An earthing blade ends in a flat copper tongue with a sprung jaw on each face. Together they grip a fixed tab when the blade is raised. This is the jaw that the spring pulls on through a pin.

Datum: the guide pin's axis, and the face of the 6 mm thick tongue.
- Guide pin: Ø6. The tongue's shoulder is 10 mm behind it, and its free end 25 mm ahead.
- Draw pin: 14 mm ahead, held by an M5 screw; it pulls with about 250 N.
- Tab: 8 mm thick and 30 mm wide. Its slanted end begins 103 mm ahead on one side and 123 mm on the other. It enters sideways, with an edge 5.5 mm thick, and may stand 5 mm off the middle.
- The tab's clamp begins 172 mm ahead.
- The jaw takes half of 20 kA for 4 s and of 50 kA peak.
- Raised by hand, 2,000 times, in rain and frost.
- Annual quantity: 900.

The jaw works as a lever: it rocks on its heel, 8 mm behind the guide pin, and the spring pulls it 22 mm from there. The tab's end lies about 111 mm from the heel, so 250 × 22/111 = 50 N presses on it.

It is cut from 4 mm half-hard copper sheet, 163 mm long and 32 mm wide behind its flared end, and silvered. At the draw pin's hole 50 × 89 = 4,450 N·mm bends a 26.5 x 4 mm section to 63 MPa, which soft copper would not stand for long. Beside the guide hole 103 mm² carry 10 kA, or 97 A/mm²; the test must confirm that. The currents in the two jaws run side by side and draw them tighter on the tab.

Over the last 55 mm both sides flare out at 20°. With the opposite jaw this makes a mouth about 16.5 mm wide, so a 5.5 mm edge may stand 5 mm off centre and still enter. The jaw stops 17 mm short of the tab's clamp.

CAD program (FreeCAD, mm):

```python
"""Pulled jaw. x = 0 is its heel, 8 mm behind the guide pin's axis; z = 0 is the face that lies on the tongue.
JAW_SPAN, JAW_GUIDE and JAW_PULL are measured from the axis of the shaft that the blade turns on."""

import FreeCAD as App
import Part
from FreeCAD import Vector
from math import cos, radians, sin, tan

SLIP = 0.2
CLEAR = {4: 4.5, 5: 5.5, 6: 6.6, 8: 9, 10: 11, 12: 14, 16: 18}  # clearance holes
GUIDE_D = 6
JAW_SPAN, JAW_W, JAW_T, JAW_GUIDE, JAW_PULL, JAW_WING = (447, 610), 32, 4, 455, 469, (55, 15, 20)  # wing: long, wide, angle


def polar(r, angle, centre=(0, 0)):
    return (centre[0] + r * cos(radians(angle)), centre[1] + r * sin(radians(angle)))


def bent_half(x, knee, wing, angle, t, r):
    """Half the section of a strip t thick, from the middle out to the wing's tip, with an inside radius r at the knee."""
    centre = (knee[0] - (r + t / 2) * tan(radians(angle / 2)), t + r)
    under = [Vector(x, *polar(r + t, a - 90, centre)) for a in (0, angle / 2, angle)]
    over = [Vector(x, *polar(r, a - 90, centre)) for a in (angle, angle / 2, 0)]
    tip = [Vector(x, *polar(t / 2, angle + side * 90, wing)) for side in (-1, 1)]
    middle = [Vector(x, 0, t), Vector(x, 0, 0)]
    edges = [
        Part.LineSegment(middle[1], under[0]).toShape(),
        Part.Arc(*under).toShape(),
        Part.LineSegment(under[2], tip[0]).toShape(),
        Part.LineSegment(tip[0], tip[1]).toShape(),
        Part.LineSegment(tip[1], over[0]).toShape(),
        Part.Arc(*over).toShape(),
        Part.LineSegment(over[2], middle[0]).toShape(),
        Part.LineSegment(middle[0], middle[1]).toShape(),
    ]
    return Part.Face(Part.Wire(edges))


hole = CLEAR[5]

length, knee = JAW_SPAN[1] - JAW_SPAN[0], (JAW_W / 2 + JAW_T, JAW_T / 2)
wing = polar(*JAW_WING[1:], knee)

p = Part.makeBox(length, JAW_W, JAW_T, Vector(0, -JAW_W / 2, 0))
half = bent_half(length, knee, wing, JAW_WING[2], JAW_T, 3 * JAW_T).extrude(Vector(-JAW_WING[0], 0, 0))
p = p.multiFuse([half, half.mirror(Vector(0, 0, 0), Vector(0, 1, 0))]).removeSplitter()
for r, d in ((JAW_GUIDE, GUIDE_D + SLIP), (JAW_PULL, hole)):
    p = p.cut(Part.makeCylinder(d / 2, JAW_T + 2, Vector(r - JAW_SPAN[0], 0, -1)))

result = p
Part.show(result)
```
